- The moving table of an enclosed linear module; carries 5 kg, centred up to 50 mm to the side, at 1.5 m/s in dusty air.
- z in mm from the module's underside; x, y from the table's middle, y along the travel.
- Load plate at z 82: six M5 at x ±26.5, y 0 and ±46.
- Saddle below, top at z 52.6: M4 at x ±5, y ±19; 4 mm dowels at y ±13; grease holes at y ±7, to be fed from the −x flank.
- The body's top is at z 65, with a slot 34 wide.
- A steel strip, 40 wide, passes lengthwise through the table, rising from z 64.5 to 74.7 at the middle. Two deflectors lift it, standing on z 65 at y ±25 to ±41, each with an M3 screw at y ±33.
- Belt clamps reach z 59.4 from y ±25.5 to ±50.5.
- A lid above the strip: 45.3 wide at z 78–79.6, 42.1 wide from there to z 81.5; end caps at y ±65, M3 at x ±26.5, z 72.
- Sensor flag: M3 on the +x flank, y ±7, z 75.
- 300 a year.

Neck, table bars, strip channel and lid grooves all run lengthwise, so one 6063-T6 extrusion gives them. It is sawn to 130 mm, milled from below and above, drilled in jigs and anodised.

The neck is 32.5 mm wide, 0.75 mm clear of the slot on each side. The table, 65 mm wide, starts 1 mm above the body. Between its bars the channel's floor lies at z 71.5, under the strip's highest part.

The neck stands on the saddle only to y ±25. From there to ±41 it steps up to z 60, over the belt clamps, and forms 5 mm ledges for the deflectors. Further out the middle is open, and the strip comes down to its bed.

The bars therefore overhang by 40 mm. With the load 50 mm to the side, one bar takes 25 + 2,500/53 = 72 N; all of it at one tip gives 72 × 40/(11.25 × 16²/6) = 6 MPa. Grease runs in from the flank at z 69, then down to the saddle.

CAD program (CadQuery, mm):

```python
"""Carriage."""

import cadquery as cq

WIDTH = 65
HEIGHT = 65
SIDE = WIDTH / 2
AXIS_Z = HEIGHT / 2
EDGE = 1
RECESS_W = 42.5
ROOM_R = 3.5                                # inside corners that a 6 mm cutter leaves
PITCH = {3: 0.5, 4: 0.7, 5: 0.8}
CLEAR = {3: 3.4, 4: 4.5, 5: 5.5}
CBORE = {3: 6, 4: 8, 5: 9.5}
POINT = 0.3                                 # height of a 118 degree drill point over its diameter
UNDER_TAP = 3                               # pitches drilled below a blind thread
DOWEL_D = 4
DOWEL_HOLE = 7
PULLEY_R = 20.12
BELT_ROOT_Z = AXIS_Z + PULLEY_R
SLIP = 0.02
TABLE_L = 130
TABLE_HOLES_X, TABLE_HOLES_Y = 53, 46
TABLE_Z, TABLE_UNDER_Z, TABLE_THREAD = 82, 66, 10
NECK_W, NECK_END, NECK_Z, STEP_Z = 32.5, 41, 65, 60
FLOOR_Z, FOOT_END = 71.5, 25
FOOT_SCREW_X, FOOT_SCREW_Y, FOOT_SCREW_Z = 5, 19, 67
FOOT_DOWEL_Y = 13
DEFLECTOR_SCREW_Y = 33
GREASE_Y, GREASE_Z, GREASE_D, NIPPLE_L = 7, 69, 3, 5
LID_Z = 78
TONGUE = 1.6
LID_PLAY = 0.2
CAP_SCREW_Z = 72
CAP_THREAD = 9
FLAG_SCREW_Y, FLAG_SCREW_Z, FLAG_THREAD = 7, 75, 6
BOTH = (-1, 1)
TABLE_HOLES = [(i * TABLE_HOLES_X / 2, -i * k * TABLE_HOLES_Y) for i in BOTH for k in (-1, 0, 1)]
FOOT_SCREWS = [(i * FOOT_SCREW_X, k * FOOT_SCREW_Y) for k in BOTH for i in (k, -k)]
FOOT_DOWELS = [(0, k * FOOT_DOWEL_Y) for k in BOTH]
GREASE_HOLES = [(0, k * GREASE_Y) for k in BOTH]


def holes(tool, plane, offset, points):
    """The tool at each point of the offset plane, pointing against its normal."""
    places = cq.Workplane(plane).workplane(offset=offset).pushPoints(points)
    return places.eachpoint(lambda loc: tool.val().moved(loc), True)


def round_hole(d, depth):
    """A flat-bottomed hole."""
    return cq.Workplane("XY").circle(d / 2).extrude(-depth)


def drilled_hole(d, depth):
    """A blind hole that ends in the drill's point."""
    return (
        cq.Workplane("XZ")
        .polyline([(0, 0), (d / 2, 0), (d / 2, -depth), (0, -depth - POINT * d)])
        .close()
        .revolve(360, (0, 0, 0), (0, 1, 0))
    )


def tapped_hole(m, depth, under=UNDER_TAP):
    """A blind metric thread over its core hole."""
    return drilled_hole(m - PITCH[m], depth + under * PITCH[m]).union(round_hole(m, depth))


def screw_hole(m, through, cbore_depth):
    """A clearance hole, counterbored for a cap screw."""
    return round_hole(CLEAR[m], through).union(round_hole(CBORE[m], cbore_depth))


def mirrored(points):
    """A whole outline from the points of its right half, bottom to top."""
    return [*points, *[(-x, z) for x, z in reversed(points) if x]]


def carriage_section():
    """The carriage as extruded: neck, two table bars, and between them the strip's channel with grooves for the lid."""
    groove_x, groove_z = RECESS_W / 2 + TONGUE, (LID_Z, LID_Z + TONGUE + 2 * LID_PLAY)
    return cq.Workplane("XZ").polyline(mirrored([
        (NECK_W / 2, BELT_ROOT_Z), (NECK_W / 2, TABLE_UNDER_Z), (SIDE, TABLE_UNDER_Z), (SIDE, TABLE_Z - EDGE),
        (SIDE - EDGE, TABLE_Z), (RECESS_W / 2, TABLE_Z),
        (RECESS_W / 2, groove_z[1]), (groove_x, groove_z[1]), (groove_x, groove_z[0]), (RECESS_W / 2, groove_z[0]),
        (RECESS_W / 2, FLOOR_Z),
    ])).close()


carriage = (
    carriage_section()
    .extrude(TABLE_L / 2, both=True)
    .edges("|Y")
    .filter(lambda e: round(e.Center().z, 3) in (TABLE_UNDER_Z, FLOOR_Z))
    .fillet(0.5)
)

# Ledges for the deflectors
ledges = (
    cq.Workplane("XY", origin=(0, 0, NECK_Z))
    .pushPoints([(0, k * TABLE_L / 2) for k in BOTH])
    .rect(RECESS_W, TABLE_L - 2 * FOOT_END)
    .extrude(TABLE_Z - NECK_Z)
    .edges("|Z")
    .fillet(ROOM_R)
)
carriage = carriage.cut(ledges)

# The neck cut back, and the step over a belt clamp
ends = cq.Workplane("XY").pushPoints([(0, k * TABLE_L) for k in BOTH])
carriage = carriage.cut(ends.rect(WIDTH, 2 * (TABLE_L - NECK_END)).extrude(NECK_Z))
ends = cq.Workplane("XY").pushPoints([(0, k * TABLE_L) for k in BOTH])
carriage = carriage.cut(ends.rect(WIDTH, 2 * (TABLE_L - FOOT_END)).extrude(STEP_Z))

carriage = (
    carriage
    .cut(holes(round_hole(3, NECK_Z), "XY", NECK_Z, [(0, k * DEFLECTOR_SCREW_Y) for k in BOTH]))
    .cut(holes(tapped_hole(3, CAP_THREAD), "XZ", TABLE_L / 2, [(i * TABLE_HOLES_X / 2, CAP_SCREW_Z) for i in BOTH]))
    .cut(holes(tapped_hole(3, CAP_THREAD), "ZX", TABLE_L / 2, [(CAP_SCREW_Z, i * TABLE_HOLES_X / 2) for i in BOTH]))
    .cut(holes(tapped_hole(5, TABLE_THREAD, 2), "XY", TABLE_Z, TABLE_HOLES))
    .cut(holes(screw_hole(4, FLOOR_Z, FLOOR_Z - FOOT_SCREW_Z), "XY", FLOOR_Z, FOOT_SCREWS))
    .cut(holes(drilled_hole(DOWEL_D - SLIP, DOWEL_HOLE), "YX", -BELT_ROOT_Z, [(y, x) for x, y in FOOT_DOWELS]))
    .cut(holes(tapped_hole(3, FLAG_THREAD), "YZ", SIDE, [(k * FLAG_SCREW_Y, FLAG_SCREW_Z) for k in BOTH]))
)

# Grease passages from the nipples' threads in the -x flank, then down to the saddle's holes
nipples = [(GREASE_Z, k * GREASE_Y) for k in BOTH]
carriage = (
    carriage
    .cut(holes(tapped_hole(4, NIPPLE_L + 1), "ZY", SIDE, nipples))
    .cut(holes(drilled_hole(GREASE_D, SIDE + 1), "ZY", SIDE, nipples))
    .cut(holes(drilled_hole(GREASE_D, GREASE_Z - BELT_ROOT_Z), "YX", -BELT_ROOT_Z, [(y, x) for x, y in GREASE_HOLES]))
)

result = carriage
```
